The body of a robot's servo motor bolts to a gear case and carries 7 N m of reaction, plus 500 N across the shaft 18.6 mm ahead of the seat and 100 N along it; 12,000 are needed a year. Rearward from the seat it meets the gear case (70 mm square, 60 mm bore, four M5 on an 82 mm circle, heads behind), a 35 x 7 shaft seal from 0, a 35 x 11 bearing from 9.5 with a DIN 472 ring before it, and a steel stator 63.1 mm across from 32 to 94, fitted hot and then potted, whose 60 mm wide coil ends begin at 25.5, with studs from 23.5. At 138 the rear housing joins with a 65 mm spigot, 6 long and with an O-ring round it that seals in the bore, four M3 at x/y ±31.5/±17 and a 3 mm dowel at 17.5/−31.5; it carries a brake into the body, whose ears reach 32.2 mm from the axis between 110.3 and 113.3. The outside is hosed down and may reach 100 °C.

The loads are low for a body of this size, so the number of seats and the volume decide: A380, die-cast with its flange in one piece, then turned from both ends. The sides have 0.6° of draft from a parting line at mid-height.

The stator leaves 3.5 mm of wall at the middle of each side. The corners are cut back to a radius of 36.5 mm, and to 34 just behind the flange, so that 8.5 mm screw heads pass. A step at 32 mm, between the 63 mm bore and the 60.8 mm pocket, stops the stator. Seal and bearing share one bore.

At 160 °C the bore grows by 63 × 21e-6 × 140 = 0.19 mm, so the stator drops in; cold, it is gripped by 0.1 mm. At 100 °C aluminium gives back about 0.045 mm of that. Four ribs in the pocket and a groove behind the stator therefore key the resin. A ring groove in the pilot's face keeps the front wall at 4.5 mm there.

CAD program (FreeCAD, mm):

```python
"""Main housing."""

import math
import FreeCAD as App
import Part
from FreeCAD import Vector

FRAME, BAND, FLANGE_T, FLANGE_R, HOUSING_L = 70, 42, 7, 3.5, 138
PILOT_D, PILOT_H = 60, 2.5  # j6 pilot of the 70 mm servo flange
BOLT_CIRCLE, BOLT_HOLE = 82, 5.5  # four M5 screws to the robot
WAIST_R, RIB_R, RIB_TOE_AT, RIB_AT = 34, 36.5, 20.5, 23.7
EDGE_R, ROOT_R, SMALL_R, LEAD_IN = 1.2, 1, 0.6, 0.5
FLANGE_CHAMFER = 0.4  # round the flange face and at the mouths of its bolt holes
SIDE_DRAFT, RECESS_DRAFT, CORE_DRAFT = 0.6, 2, 1.5
FACE_GROOVE_D, FACE_GROOVE_W = 48, 6  # cored ring in the pilot's face
FRONT_WALL_AT, BOSS_D, BOSS_END_AT, BOSS_BORE = 4.5, 41, 23, 30
POCKET_D, WEB_T, WEB_H = 60.8, 2.4, 12  # room for the front coil ends, and its four webs
SPIGOT_D, STATOR_SEAT_END_AT = 65, 97
LOCK_RIB_R, LOCK_RIB_END_AT, LOCK_GROOVE_D, LOCK_GROOVE = 1.3, 29.5, 66.2, (100.5, 102)  # the potting sets round four ribs and in a groove
TIE_X, TIE_Y = 31.5, 17
TIES = [(i * TIE_X, j * TIE_Y) for i in (1, -1) for j in (1, -1)]
DOWEL_XY = (17.5, -31.5)
DOWEL_REAMED = 4.5
DOWEL_DRILLED = 5.2
DOWEL_DRILL = 2.8
DOWEL_REAMER = 2.98
M3_DEEP = (3, 0.5, 8.2, 10)
DRILL_POINT = 140
MOUTH = 0.15
FRONT_BEARING, FRONT_BEARING_AT = (15, 35, 11, 21.4), 9.5  # 6202
OUTER_RING_PRESS = 0.02
BORE_RING_T = 1.5
BORE_GROOVE_D = 37
RING_PLAY = 0.1
STATOR_D = 63
STACK_AT = 32
SLOTS = 12
TOOTH_PITCH = 360 / SLOTS
COVER_DRAFT = 3

ORIGIN, X_AXIS, Y_AXIS, Z_AXIS = Vector(0, 0, 0), Vector(1, 0, 0), Vector(0, 1, 0), Vector(0, 0, 1)


def tan(degrees):
    return math.tan(math.radians(degrees))


def mirrored(half):
    """A closed outline from its right half."""
    return half + [(-x, y) for x, y in reversed(half) if x]


def rounded_face(points, corners, radius):
    """A flat face, with the corners of the given indices rounded."""
    parts = []
    for i, p in enumerate(points):
        if i in corners:
            back = (points[i - 1] - p).normalize()
            ahead = (points[(i + 1) % len(points)] - p).normalize()
            half = back.getAngle(ahead) / 2
            run = radius / math.tan(half)
            inward = (back + ahead).normalize()
            parts.append((p + back * run, p + inward * (radius / math.sin(half) - radius), p + ahead * run))
        else:
            parts.append((p,))
    edges = []
    for i, part in enumerate(parts):
        if len(part) == 3:
            edges.append(Part.Arc(*part).toShape())
        edges.append(Part.makeLine(part[-1], parts[(i + 1) % len(parts)][0]))
    return Part.Face(Part.Wire(edges))


def lathe(points):
    """A half section (radius, z), revolved about z."""
    outline = [Vector(r, 0, z) for r, z in points]
    return Part.Face(Part.makePolygon(outline + outline[:1])).revolve(ORIGIN, Z_AXIS, 360)


def middle(edge):
    """The point halfway along an edge."""
    return edge.valueAt(edge.getParameterByLength(edge.Length / 2))


def tapped_hole(thread, pitch, depth, drilled):
    """A blind tapped hole that runs from z = 0 toward -z."""
    r, core = thread / 2, (thread - pitch) / 2
    return lathe([(0, 0), (r + MOUTH, 0), (r, -MOUTH), (r, -depth), (core, -depth), (core, -drilled), (0, -drilled - core / tan(DRILL_POINT / 2))])


def frame_outline():
    """The 70 mm square, its sides drafted from the parting line."""
    side = FRAME / 2 - FRAME / 2 * tan(SIDE_DRAFT)
    points = mirrored([(side, -FRAME / 2), (FRAME / 2, 0), (side, FRAME / 2)])
    return rounded_face([Vector(x, y, 0) for x, y in points], (0, 2, 3, 5), FLANGE_R)


def corner_recess():
    """One of the four recesses behind the flange, with the rib that stands in it."""
    far, lean = FRAME / 2 + 5, tan(RECESS_DRAFT)
    wall = lambda height: BAND / 2 + (FRAME / 2 - height) * lean
    root = wall(BAND / 2)
    floor = [Vector(x, y, FLANGE_T + (FRAME / 2 - y) * tan(SIDE_DRAFT))
             for x, y in [(root, root), (far, wall(far)), (far, far), (wall(far), far)]]
    recess = Part.Face(Part.makePolygon(floor + floor[:1])).extrude(Vector(0, 0, HOUSING_L))
    recess = recess.cut(lathe([(0, 0), (WAIST_R, 0), (WAIST_R, RIB_TOE_AT), (RIB_R, RIB_AT), (RIB_R, 2 * HOUSING_L), (0, 2 * HOUSING_L)]))
    inner = [e for e in recess.Edges if max(e.CenterOfMass.x, e.CenterOfMass.y) < far - 1 and e.CenterOfMass.z < HOUSING_L]
    return recess.makeFillet(ROOT_R, inner)


def housing_skin():
    """The main housing's outside, solid."""
    frame = frame_outline().extrude(Vector(0, 0, HOUSING_L))
    outside = frame.Shells[0]
    right = corner_recess()
    left = right.mirror(ORIGIN, X_AXIS)
    skin = frame.cut([right, left, right.mirror(ORIGIN, Y_AXIS), left.mirror(ORIGIN, Y_AXIS)])
    on_frame = lambda p: outside.distToShape(Part.Vertex(p))[0] < 1e-3
    rim = []
    for e in skin.Edges:
        p = middle(e)
        if FLANGE_T - 0.01 < p.z < HOUSING_L - 1 and abs(p.y) > 1 and on_frame(p):
            rim.append(e)
    return skin.makeFillet(EDGE_R, rim)


def lock_ribs():
    """Four ribs on the pocket's wall that keep the potted stator from turning when the housing is hot."""
    length = LOCK_RIB_END_AT - FRONT_WALL_AT + 1
    rib = Part.makeCone(LOCK_RIB_R + length * tan(RECESS_DRAFT), LOCK_RIB_R, length, Vector(POCKET_D / 2, 0, FRONT_WALL_AT - 1))
    return [rib.rotated(ORIGIN, Z_AXIS, TOOTH_PITCH / 2 + 90 * i) for i in range(4)]


def front_pocket():
    """The cored room round the front bearing's boss, between four webs."""
    lean = tan(CORE_DRAFT)
    section = [(0, BOSS_END_AT), (BOSS_D / 2, BOSS_END_AT), (BOSS_D / 2 + (BOSS_END_AT - FRONT_WALL_AT) * lean, FRONT_WALL_AT),
               (POCKET_D / 2 - (STACK_AT - FRONT_WALL_AT) * lean, FRONT_WALL_AT), (POCKET_D / 2, STACK_AT), (0, STACK_AT)]
    pocket = rounded_face([Vector(r, 0, z) for r, z in section], (1, 2, 3), ROOT_R).revolve(ORIGIN, Z_AXIS, 360)

    root = WEB_T / 2 + WEB_H * tan(RECESS_DRAFT)
    web = mirrored([(root, FRONT_WALL_AT), (WEB_T / 2, FRONT_WALL_AT + WEB_H)])
    bar = rounded_face([Vector(x, -FRAME / 2, z) for x, z in web], (1, 2), ROOT_R).extrude(Vector(0, FRAME, 0))
    pocket = pocket.cut([bar.rotated(ORIGIN, Z_AXIS, angle) for angle in (45, 135)])

    # the webs' feet and ends, but not the edges that run along their tops
    on_web = lambda p: abs(abs(p.x) - abs(p.y)) < 2 * WEB_T and p.z < FRONT_WALL_AT + WEB_H + 0.1
    along_top = lambda p: p.z > FRONT_WALL_AT + 0.1 and abs(math.hypot(p.x, p.y) - (BOSS_D + POCKET_D) / 4) < 2
    ends = [e for e in pocket.Edges if on_web(middle(e)) and not along_top(middle(e))]
    return pocket.makeFillet(SMALL_R, ends).cut(lock_ribs())


def face_groove():
    """The cored ring in the pilot's face."""
    lean = PILOT_H * tan(2 * COVER_DRAFT)
    inner, outer, top = (FACE_GROOVE_D - FACE_GROOVE_W) / 2, (FACE_GROOVE_D + FACE_GROOVE_W) / 2, -PILOT_H
    section = [(inner - lean, top), (outer + lean, top), (outer, 0), (inner, 0)]
    return rounded_face([Vector(r, 0, z) for r, z in section], (2, 3), ROOT_R).revolve(ORIGIN, Z_AXIS, 360)


def front_bore():
    """The seat of seal and front bearing (N7), as (radius, z), without the ring's groove."""
    r, end = (FRONT_BEARING[1] - OUTER_RING_PRESS) / 2, FRONT_BEARING_AT + FRONT_BEARING[2]
    return [(r + LEAD_IN, -PILOT_H), (r, 2 * LEAD_IN - PILOT_H), (r, end), (BOSS_BORE / 2, end), (BOSS_BORE / 2, BOSS_END_AT)]


def stator_bore():
    """The seats of the rear housing's spigot and of the stator (H7), as (radius, z)."""
    return [(SPIGOT_D / 2 + LEAD_IN, HOUSING_L), (SPIGOT_D / 2, HOUSING_L - 2 * LEAD_IN), (SPIGOT_D / 2, STATOR_SEAT_END_AT + 2),
            (STATOR_D / 2, STATOR_SEAT_END_AT), (STATOR_D / 2, STACK_AT)]


def closed_on_axis(points):
    return lathe([(0, points[0][1]), *points, (0, points[-1][1])])


def dowel_hole(drilled, reamed, depth=DOWEL_DRILLED):
    """A blind hole for one end of the dowel, from z = 0 toward -z."""
    r, core = reamed / 2, drilled / 2
    return lathe([(0, 0), (r + MOUTH, 0), (r, -MOUTH), (r, -DOWEL_REAMED), (core, -DOWEL_REAMED),
                  (core, -depth), (0, -depth - core / tan(DRILL_POINT / 2))])


housing = housing_skin()
housing = housing.makeChamfer(FLANGE_CHAMFER, [e for e in housing.Edges if e.CenterOfMass.z < 0.01])
housing = housing.fuse(closed_on_axis([(PILOT_D / 2, 0), (PILOT_D / 2, LEAD_IN - PILOT_H), (PILOT_D / 2 - LEAD_IN, -PILOT_H)]))
housing = housing.cut(face_groove())
housing = housing.cut(front_pocket())
housing = housing.cut(closed_on_axis(stator_bore()))
housing = housing.cut(closed_on_axis(front_bore()))
housing = housing.cut(Part.makeCylinder(BORE_GROOVE_D / 2, BORE_RING_T + RING_PLAY, Vector(0, 0, FRONT_BEARING_AT - BORE_RING_T - RING_PLAY)))
housing = housing.cut(Part.makeCylinder(LOCK_GROOVE_D / 2, LOCK_GROOVE[1] - LOCK_GROOVE[0], Vector(0, 0, LOCK_GROOVE[0])))

bolt_hole = closed_on_axis([(BOLT_HOLE / 2 + FLANGE_CHAMFER, 0), (BOLT_HOLE / 2, FLANGE_CHAMFER), (BOLT_HOLE / 2, FLANGE_T + 1)])
bolt_hole = bolt_hole.translated(Vector(BOLT_CIRCLE / 2, 0, 0))
housing = housing.cut([bolt_hole.rotated(ORIGIN, Z_AXIS, 45 + 90 * i) for i in range(4)])

tie_hole = tapped_hole(*M3_DEEP)
housing = housing.cut([tie_hole.translated(Vector(x, y, HOUSING_L)) for x, y in TIES])
housing = housing.cut(dowel_hole(DOWEL_DRILL, DOWEL_REAMER).translated(Vector(*DOWEL_XY, HOUSING_L)))

result = housing
Part.show(result)
```
